- Job: the visible column of a table mirror, between its foot and the hub that carries the head. It should look like a classic turned baluster.
- Datum: the stem's foot plane, z = 0, on the column's axis.
- Below: a flat steel washer, 23 mm across with a 10.5 mm hole.
- Above: a hub, 19 mm across, sits on the stem at z = 120.1. Its neck, 13.8 mm across and 5 mm long, reaches down into the stem and centres it.
- Through the middle: an M10 threaded tube that clamps the stack with 4 kN.
- Load: 100 N in any direction at z = 268, with the foot held.
- Keep it light, since the mirror must not become top-heavy.
- Steam and damp hands; the neighbours are satin nickel.
- 50,000 a year.

The bulb is 40 mm across, but the ends are only 21 mm. With only a bore for the tube, aluminium in this shape would weigh about 230 g. I make it hollow, in A356 gravity die-cast round a sand core, at about 96 g. A steel core could not leave through the ends without walls of 13 mm at the bulb.

The wall is about 3 mm at the bulb and thickens toward the clamped ends. The core leaves an opening at each end. These are bored to 10.5 mm for the tube and 14 mm for the hub's neck, each 8 mm deep, and the end faces are turned.

The neck above the foot ring is the weakest section, 19.9 mm outside and 10.5 mm inside. It sees 37 MPa from 100 N × 265 mm, and 18 MPa from the clamp. Its 0.8 mm fillet raises this locally, so the stem needs a proof load. Polishing, nickel and lacquer finish it.

CAD program (OpenSCAD, mm):

```openscad
/* Stem; here z is the height over the table, so the foot plane lies at z = 50.91. */

$fn = 96;

BASE_H = 50;
WASHER_T = 0.91;
STEM_FOOT = BASE_H + WASHER_T;
STEM_TOP = 171;
STEM_END_R = 10.5;
STEM = [
    [STEM_END_R, STEM_FOOT, 0.5], [STEM_END_R, 52.5, 2], [9.8, 54.5, 0.8],  // foot ring and neck
    [17.5, 59.4, 13], [20.1, 71, 45], [18.8, 97, 320], [11.3, 142, 20],  // bulb and waist
    [16.7, 155.2, 2], [13, 159.7, 18], [STEM_END_R, STEM_TOP, 1]  // ridge and top cone
];
STEM_CORE = [
    [4.5, 57, 3], [16.8, 66, 12], [17.1, 76, 40], [15.8, 97, 300], [8.2, 142.5, 23], [12.8, 154.5, 3],
    [6, 167, 5]
];  // a sand core leaves a wall of 3, which grows toward the clamped ends
HUB_SEAT_D = 14;
STEM_BORE_L = 8;
LAMP_HOLE = 10.5;

ARC_STEPS = 16;  // segments per fillet
EPS = 0.01;

function unit(v) = v / norm(v);

// The points of a corner's fillet, from the side of before to that of after.
function fillet(before, corner, after) =
    let (
        radius = corner[2],
        point = [corner.x, corner.y],
        back = unit([before.x, before.y] - point),
        ahead = unit([after.x, after.y] - point),
        turn = atan2(cross(-back, ahead), -back * ahead),
        start = point + back * radius * tan(abs(turn) / 2),
        centre = point + unit(back + ahead) * radius / cos(turn / 2),
        spoke = start - centre,
        first = atan2(spoke.y, spoke.x)
    )
    [for (i = [0 : ARC_STEPS])
        let (a = first + turn * i / ARC_STEPS)
        centre + radius * [cos(a), sin(a)]];

// The face inside an outline; a corner's third number is its fillet radius.
module section(outline) {
    last = len(outline) - 1;
    polygon([
        outline[0],
        for (i = [1 : last - 1])
            each len(outline[i]) == 2
                ? [outline[i]]
                : fillet(outline[i - 1], outline[i], outline[i + 1]),
        outline[last]
    ]);
}

// The stem's hollow as cast.
module stem_core() {
    section([
        [-EPS, STEM_FOOT], [STEM_CORE[0].x, STEM_FOOT],
        each STEM_CORE,
        [STEM_CORE[len(STEM_CORE) - 1].x, STEM_TOP], [-EPS, STEM_TOP]
    ]);
}

module lamp_hole() {
    translate([-EPS, STEM_FOOT - EPS])
        square([LAMP_HOLE / 2 + EPS, STEM_BORE_L + EPS]);
}

module hub_seat() {
    translate([-EPS, STEM_TOP - STEM_BORE_L])
        square([HUB_SEAT_D / 2 + EPS, STEM_BORE_L + EPS]);
}

rotate_extrude()
    difference() {
        section([[0, STEM_FOOT], each STEM, [0, STEM_TOP]]);
        stem_core();
        lamp_hole();
        hub_seat();
    }
```
